- Job: passes the push of a servo's forked arm to the bearing on a turning control rod, at a helicopter's tail rotor.
- Datum: the rod's axis, and the bearing's outer end face.
- Bearing: 22 mm outside, 11 mm wide. Its outer ring must stand still and be held both ways. A 2 mm plate, 30 mm square, closes it at the end face.
- Rod: 10 mm, leaving on the far side and turning at 3,346 rpm.
- Arm: pivots 60 mm to the side of the rod and swings up to 12.5°. Its two prongs are 6 mm thick, with inner faces 22 mm above and below the axis. Each has a slot 6.06 mm wide and 8.6 mm long, across the rod's axis. With the arm square to the rod, the slots' centre line is 7.5 mm behind the end face.
- The arm's web comes within 22 mm of the axis.
- Load: 600 N at peak, either way.
- Outdoors; 20 a year.

The arm swings in an arc and the rod moves straight, so the block between them must turn and slide a little. Two 6 mm pins in the prongs' slots allow that. They lie in line with the rod's axis, above and below it, so the push doesn't tilt the bearing. They also stop the block from spinning.

The block is milled from 7075 plate, 30 x 15 x 43.6 mm, which leaves 0.2 mm to each prong and 7 mm to the arm's web. The bearing's seat is 11 mm deep, flush with the end face, with a 4 mm shoulder behind it. A 17 mm hole through the shoulder clears the rod.

One pin bore is reamed straight through from top to bottom, so both pins line up. It is 6.03 mm for retaining compound. Four M3 threads at the corners of a 22 mm square hold the plate, with 3 mm of metal left beside the bearing.

The part in CadQuery (millimetres):

```python
"""Slider. The origin is on the rod's axis, halfway through the block; y runs along the rod, with the bearing's end face at y = 7.5, and z is up."""

import cadquery as cq

TIGHT = 0.01  # interference of a bearing's ring: k5 on a shaft, M6 in a housing
RETAINED = 0.03  # play of a ring or pin that is set with retaining compound
ROD_BEARING = (8, 22, 11)
SLIDER = 15
TAIL_ARM_Z = 22

top = TAIL_ARM_Z - 0.2

result = (
    cq.Workplane("XY")
    .box(30, SLIDER, 2 * top)
    .edges("|Y")
    .fillet(4)
    .copyWorkplane(cq.Workplane("ZX", origin=(0, SLIDER / 2, 0)))
    .cboreHole(17, ROD_BEARING[1] - TIGHT, ROD_BEARING[2])
    .copyWorkplane(cq.Workplane("XY", origin=(0, 0, top)))
    .hole(6 + RETAINED)
    .copyWorkplane(cq.Workplane("ZX", origin=(0, SLIDER / 2, 0)))
    .rarray(22, 22, 2, 2)
    .hole(3)
)
```
